Design the cup that joins the conductors of a 100 A fuse link to its end contact. The datum is the end face of the ceramic tube it sits on. We use 600,000 a year.

- **Tube:** 20.7 mm across, bore 15 mm, edge rounded 1 mm. A groove runs from 9.8 to 12 mm, 0.35 mm deep with 45° flanks.
- **Contact cap:** pressed over your part afterwards, bore 21.32 mm, wanting 0.08 mm interference. It carries the full current across this fit and must slide on freely past the groove.
- **Conductors:** two strips, 9 x 0.15 mm, with outer faces 2.7 mm either side of the axis. They are threaded in from outside, then folded outward over your part at 0.2 mm inside radius and spot welded above the tube's wall.
- **Filler:** sand of 0.3 to 0.6 mm grain is poured in past the strips.

Arc pressure pulls the cup off with up to 440 N.

The cup carries 100 A and has to be welded, rolled and pressed, so it is copper, blanked from coil, drawn, ironed and silver plated. Fitted, it is 21.4 mm across for the contact cap. That leaves a 0.35 mm skirt over the tube: 23 mm² of copper, or 4.3 A/mm².

The rim follows the groove's flank and lies in its bottom. Its outside drops to 20.7 mm there, clear of the contact cap. The skirt stops 0.6 mm short of the groove's far end.

The window is a 9.6 x 5.4 mm rectangle crossed by one of 13 x 3.4 mm. The strips lie on the long edges of the first, and its corners centre them to 0.3 mm. The longer middle lets sand past their edges. Its corners stay within 6.9 mm of the axis, inside the bore, so the 0.4 mm floor rests on the whole end face. The window's outer edge is rounded 0.2 mm, as the anvil for the fold.

The part in FreeCAD (millimetres):

```python
"""Inner cap. Cup with a window; until it is fitted, it is smaller by its fit and the skirt is straight.

z = 0 is the outside of the floor and the skirt points up, so the tube's end face is at z = 0.4.
"""

import math

import FreeCAD as App
import Part
from FreeCAD import Vector

CONTACT_D = 22.2  # +-0.1, on the finished link
CAP_T = 0.4  # the contact cap's skirt
INNER_D = CONTACT_D - 2 * CAP_T
INNER_H, INNER_T, INNER_FLOOR = 11.8, 0.35, 0.4  # the skirt is ironed
INNER_FIT = 0.05  # over the tube
SEAT_R = 1  # inside corner, and the tube's rounded edge that leads into it
INNER_R = SEAT_R + INNER_FLOOR
WINDOW_W, WINDOW_R = 5.4, 0.3  # a strip lies on each long edge, between its corners, and is folded over it
SAND_L, SAND_W = 13, 3.4  # the window's middle, which lets the sand past the strips' edges
STRIP_W = 9
FOLD_R = 0.2  # inside the strips' folds, and on the window's outer edge
GROOVE_Z = 9.8
GROOVE_DEPTH = 0.35
WINDOW_L = STRIP_W + 2 * WINDOW_R


def slug(d, h, r):
    """A cylinder on z = 0 with its lower edge rounded."""
    body = Part.makeCylinder(d / 2, h)
    return body.makeFillet(r, [e for e in body.Edges if e.CenterOfMass.z < 1e-6])


fitted = True

d = INNER_D if fitted else INNER_D - INNER_FIT
seat, flank = d / 2 - INNER_T, INNER_FLOOR + GROOVE_Z
neck = seat - GROOVE_DEPTH

cap = slug(d, flank, INNER_R)
cap = cap.cut(slug(2 * seat, flank, SEAT_R).translated(Vector(0, 0, INNER_FLOOR)))

if fitted:
    # the skirt leans in at 45 degrees, then stands straight at the neck
    start, middle, end = [
        Vector(seat + INNER_T * math.cos(a), 0, flank + INNER_T * math.sin(a))
        for a in (0, math.pi / 8, math.pi / 4)
    ]
    bend = flank + GROOVE_DEPTH + INNER_T * math.tan(math.pi / 8)
    lines = Part.makePolygon([
        end,
        Vector(neck + INNER_T, 0, bend),
        Vector(neck + INNER_T, 0, INNER_H),
        Vector(neck, 0, INNER_H),
        Vector(neck, 0, flank + GROOVE_DEPTH),
        Vector(seat, 0, flank),
        start,
    ])
    profile = Part.Wire([Part.Arc(start, middle, end).toShape()] + lines.Edges)
    rim = Part.Face(profile).revolve(Vector(0, 0, 0), Vector(0, 0, 1), 360)
else:
    rim = Part.makeCylinder(d / 2, INNER_H - flank, Vector(0, 0, flank))
    rim = rim.cut(Part.makeCylinder(seat, INNER_H - flank, Vector(0, 0, flank)))
cap = cap.fuse(rim).removeSplitter()

window = Part.makeBox(WINDOW_L, WINDOW_W, INNER_FLOOR, Vector(-WINDOW_L / 2, -WINDOW_W / 2, 0))
window = window.fuse(Part.makeBox(SAND_L, SAND_W, INNER_FLOOR, Vector(-SAND_L / 2, -SAND_W / 2, 0)))
window = window.removeSplitter()
corners = [e for e in window.Edges if abs(e.CenterOfMass.z - INNER_FLOOR / 2) < 1e-6]
cap = cap.cut(window.makeFillet(WINDOW_R, corners))

bottom = min(cap.Faces, key=lambda f: f.CenterOfMass.z)
outline = bottom.OuterWire
cap = cap.makeFillet(FOLD_R, [e for w in bottom.Wires if not w.isSame(outline) for e in w.Edges])

result = cap
Part.show(result)
```
